This wheel throws foam ring discs out of a toy robot, one at a time. It spins on a motor's shaft and grips each disc's edge against a free wheel opposite.

- Disc: soft foam, 38 mm across and 5 thick, sliding flat on a deck.
- The free wheel's rim is 48 mm from the motor's axis. The disc must be squeezed enough to grip, but still be pushed in with under 5 N.
- Shaft: plain, round, 2 mm; its end stands 7.4 mm above the deck.
- A cover lies 6.3 mm above the deck and is 1.6 thick, with a 7 mm hole round the axis. There is free room above it.
- Speed: 10,000 rpm; rim speed there at most 15 m/s.
- Stall torque 3.6 mN m.
- It must run true, and nothing may fly off.
- Quantity: 100,000 a year.

A rubber tyre would grip well, but at this speed it can lift off its rim. So the wheel is one piece of acetal with 36 ribs, 0.5 mm deep, that bite the foam.

At 26 mm across, its rim runs at 13.6 m/s. It leaves 48 - 13 = 35 mm for the disc, a squeeze of 3 mm; the push this takes is still to be tested. The rim is 4.5 mm wide and stands 0.5 above the deck, so it covers most of the disc's edge and clears the cover by 1.3.

The hub, 5.4 mm across, rises through the cover's hole to lengthen the grip on the shaft to just over 6 mm. The bore is six-sided, 1.88 across its flats. The round shaft crushes the flats and hardly stretches the hub. The bore's floor stops on the shaft's end and so sets the height.

A pin gate in the middle of the hub fills the wheel evenly, which keeps it round.

The model, in CadQuery:

```python
"""Launch roller."""

from math import cos, radians, sin, sqrt, tan
import cadquery as cq

WALL = 1.6
PIN_DRAFT = 0.6  # the hub above the web; ribs and bore are straight
LEAD_IN = 0.3  # chamfer at the mouth of a bore


def polar(r, angle):
    return r * cos(radians(angle)), r * sin(radians(angle))


def post(d, z0, z1, draft=PIN_DRAFT):
    """A round boss or core pin, d across at z0; it narrows toward z1."""
    high = z1 - z0
    cone = cq.Solid.makeCone(d / 2, d / 2 - high * tan(radians(draft)), high, cq.Vector(0, 0, z0))
    return cq.Workplane(obj=cone)


def lead_in(d, z):
    """The chamfer at the mouth z of a bore that runs on upward."""
    return post(d + 2 * LEAD_IN + 0.2, z - 0.1, z + LEAD_IN + 0.15, 45)


SHAFT = 2
CRUSH_FLATS = 1.88  # across a six-sided bore: a plain motor shaft crushes its flats, and hardly stretches the hub


def crush_bore(z0, z1):
    """From its chamfered mouth z0 up to z1."""
    bore = cq.Workplane("XY", origin=(0, 0, z0 - 1)).polygon(6, 2 * CRUSH_FLATS / sqrt(3)).extrude(z1 - z0 + 1)
    return bore.union(lead_in(SHAFT + 0.1, z0))


ROLLER_D, ROLLER_W, ROLLER_RIBS, ROLLER_Z = 26, 4.5, 36, 0.5


def make_launch_roller():
    """A one-piece flywheel, whose ribbed rim bites the foam; the floor of its bore stops on the motor's shaft.
    Upright, with its origin on the motor's axis at the rim's lower face, ROLLER_Z above the deck."""
    rim, floor = ROLLER_D / 2, DC_MOTOR_SHAFT_L - WALL - ROLLER_Z
    ribs = [
        polar(r, 360 * (k + part) / ROLLER_RIBS)
        for k in range(ROLLER_RIBS)
        for r, part in ((rim - 0.5, 0), (rim, 0.3), (rim, 0.5), (rim - 0.5, 0.8))
    ]
    recess = (
        cq.Workplane("XZ")
        .polyline([(2.6, -1), (rim - 2.4, -1), (rim - 2.5, ROLLER_W - WALL), (2.7, ROLLER_W - WALL)])
        .close()
        .revolve(360, (0, 0), (0, 1))
    )
    return (
        cq.Workplane("XY")
        .polyline(ribs)
        .close()
        .extrude(ROLLER_W)
        .cut(recess)
        .union(post(5.4, ROLLER_W - 0.5, floor + 1.2))
        .cut(crush_bore(0, floor))
    )


DC_MOTOR_SHAFT_L = 9  # shaft's end from the front

result = make_launch_roller()
```
